This is the liquid tank of a crop-spraying drone, 30,000 a year. Measure x forward from the aircraft's middle, y from its centre plane, and heights from the ground.

- Holds 40 L of pesticide or fertiliser, in sun and frost.
- Two side beams, 30 mm wide and 60 mm high, run at y = ±160. Their centreline is 547 mm up at x = 52 and falls 16° toward the nose. Two screw heads stand 2.75 mm out of each beam's inner face, on the centreline at x = 134 and 163.
- The tank rests on four load cells on those beams, whose pads need a surface parallel to the beams and 22 mm above them.
- Battery behind x = −47. A crossbeam begins at x = 294 between the beams, and above them a radar at x = 315 and the nose cover, whose edge lies at x = 312 as far out as y = ±112 and then runs back to x = 270 at y = ±148.
- Below the beams, a flow meter (x = −49 to −19) and two pumps hang on lugs welded to the tank.
- Folded arms pass at y = ±225.
- Filler: a spout 100 mm outside and 30 mm high at x = 42, for a welded ring.
- Outlet: 20 mm, at x = 24 and 276 mm up, with a fitting welded round it.
- It should drain toward the outlet.

Forty litres will not fit between the beams or above them alone, so the tank does both: a top 410 mm wide over the beams, and a belly 278 mm wide that hangs between them with 6 mm to spare each side, but only 3 mm at the screw heads. The full belly must not bulge as far as these heads: they would wear its wall and falsify the weight. As drawn it may, for the wall beside them is flat and thin, and HDPE creeps under load. The recess in each flank ends below the heads; it must be carried up past them before the mould is cut. Being 6 mm deep, it then leaves them 9 mm. The step between the two slopes with the beams and becomes the seat for the load cells.

A hollow body of this size is a job for blow moulding. HDPE resists the chemicals and welds to fittings of the same plastic. For the sun it must be a UV-stabilised grade. The mould parts on the centre plane. Edges are rounded to 14 mm, so that the wall thins less at corners; it is 2.6 mm nominal. Half a metre of liquid presses with only about 5 kPa.

The floor is flat round the outlet and rises toward the nose, and the belly's lower edges are cut at about 45°, so the belly's last liquid runs to the outlet, but for a film on the flat. The step falls toward the nose and ends 25 mm ahead of the belly, so a few millilitres stay in its front edge; rinse the tank before another chemical goes in. Each flank has a shallow recess that breaks up its flat wall. The outlet is drilled afterwards.

The part in FreeCAD (millimetres):

```python
"""Tank. A wide top that sits over the side beams, and a narrow belly that hangs between them."""

import math

import FreeCAD as App
import Part
from FreeCAD import Vector

FRONT_HINGE, REAR_HINGE = (340, 238, 482), (-235, 214, 612)
HINGE_LEAN = 7.5  # both hinge axes lean back, so the front arms fold down and the rear arms up
CROSS_W = 44
CROSS_X = -20
CROSS_IN = CROSS_X - CROSS_W / 2
TANK_WALL, TANK_EDGE, TANK_TOP, TANK_FLOOR, TANK_BACK, SHOULDER = 2.6, 14, 778, 276, -15, 52
NECK_X = 42
NECK_H = 30
SUMP_X = 24
SPOUT_D = 100
X, Y, Z = Vector(1, 0, 0), Vector(0, 1, 0), Vector(0, 0, 1)


def outline(points, radius, grow=0):
    """A convex polygon with round corners, grown outwards."""
    corners = []
    for i, p in enumerate(points):
        back = (points[i - 1] - p).normalize()
        ahead = (points[(i + 1) % len(points)] - p).normalize()
        middle = (back + ahead).normalize()
        reach = radius / math.sin(middle.getAngle(ahead))
        centre = p + middle * reach
        run = reach * middle.dot(ahead)
        scale = (radius + grow) / radius
        start = centre + (p + back * run - centre) * scale
        end = centre + (p + ahead * run - centre) * scale
        corners.append((start, centre - middle * (radius + grow), end))
    edges = []
    for i, (start, mid, end) in enumerate(corners):
        edges.append(Part.Arc(start, mid, end).toShape())
        edges.append(Part.LineSegment(end, corners[(i + 1) % len(corners)][0]).toShape())
    return Part.Wire(edges)


def faceted(facets, edge, inset=0, both=True):
    """A convex body behind flat facets (a point and the outward normal), its edges rounded; both: mirrored in Y."""
    body = Part.makeBox(4000, 4000, 4000, Vector(-2000, -2000, -2000))
    for p, n in facets:
        for s in (1, -1) if both and n[1] else (1,):
            normal = Vector(n[0], s * n[1], n[2]).normalize()
            origin = Vector(p[0], s * p[1], p[2]) - normal * edge
            body = body.cut(Part.makeCylinder(8000, 8000, origin, normal))
    return body.Solids[0].makeOffsetShape(edge - inset, 1e-4, True)


LEAN = App.Rotation(Y, -HINGE_LEAN)
FRONT = App.Placement(Vector(FRONT_HINGE[0], 0, FRONT_HINGE[2]), LEAN)
REAR = App.Placement(Vector(REAR_HINGE[0], 0, REAR_HINGE[2]), LEAN * App.Rotation(Z, 180))
SIDE_START = REAR.multVec(Vector(CROSS_IN, 0, 0))
SIDE_RUN = FRONT.multVec(Vector(CROSS_IN, 0, 0)) - SIDE_START
SIDE_SLOPE = math.degrees(math.atan2(-SIDE_RUN.z, SIDE_RUN.x))
SIDE = App.Placement(SIDE_START + SIDE_RUN * 0.5, App.Rotation(Y, SIDE_SLOPE))
SHOULDER_AT, SHOULDER_DOWN = SIDE.multVec(Vector(0, 0, SHOULDER)), SIDE.Rotation.multVec(Vector(0, 0, -1))
# the shoulder runs straight across
SHOULDER_AT.y = SHOULDER_DOWN.y = 0
TANK_UPPER = [((-42, 0, 0), (-1, 0, 0)), ((305, 0, 0), (1, 0, 0)), ((0, 0, TANK_TOP), (0, 0, 1)), (SHOULDER_AT, SHOULDER_DOWN), ((0, 205, 0), (0, 1, 0)),
              ((0, 205, 738), (0, 0.8, 1)), ((165, 205, 0), (0.68, 1, 0)), ((185, 0, TANK_TOP), (0.6, 0, 1)), ((-42, 180, 0), (-1, 1, 0))]
TANK_BILGE = ((0, 139, 345), (0.08, 1, -1))
TANK_LOWER = [((TANK_BACK, 0, 0), (-1, 0, 0)), ((280, 0, 0), (1, 0, 0)), ((0, 0, 680), (0, 0, 1)), ((0, 0, TANK_FLOOR), (0, 0, -1)), ((0, 139, 0), (0, 1, 0)),
              ((110, 0, TANK_FLOOR), (0.25, 0, -1)), ((280, 0, 372), (0.9, 0, -1)), TANK_BILGE, ((220, 139, 0), (0.9, 1, 0)), ((TANK_BACK, 112, 0), (-1, 1, 0))]


def tank_body(inset):
    upper = faceted(TANK_UPPER, TANK_EDGE, inset)
    lower = faceted(TANK_LOWER, TANK_EDGE, inset)
    neck = Part.makeCylinder(SPOUT_D / 2 - inset, NECK_H + 10 + inset, Vector(NECK_X, 0, TANK_TOP - 10))
    body = upper.multiFuse([lower, neck]).removeSplitter().Solids[0]
    creases = [wire for face in body.Faces for wire in face.Wires if not wire.isSame(face.OuterWire)]
    body = body.makeFillet(3 + inset, [edge for wire in creases for edge in wire.Edges])
    panel = [(50, 386), (145, 386), (195, 420), (195, 468), (50, 496)]
    for s in (1, -1):
        sections = []
        for y, draft in ((140, 0), (133, 7)):
            points = [Vector(x, s * (y - inset), z) for x, z in panel]
            sections.append(outline(points, 18, 1 + 0.41 * inset - draft))
        dent = Part.makeLoft(sections, True, True)
        body = body.cut(dent)
    return body


sump = Part.makeCylinder(10, 6, Vector(SUMP_X, 0, TANK_FLOOR - 1))
tank = tank_body(0).cut(tank_body(TANK_WALL)).cut(sump)

result = tank
Part.show(result)
```
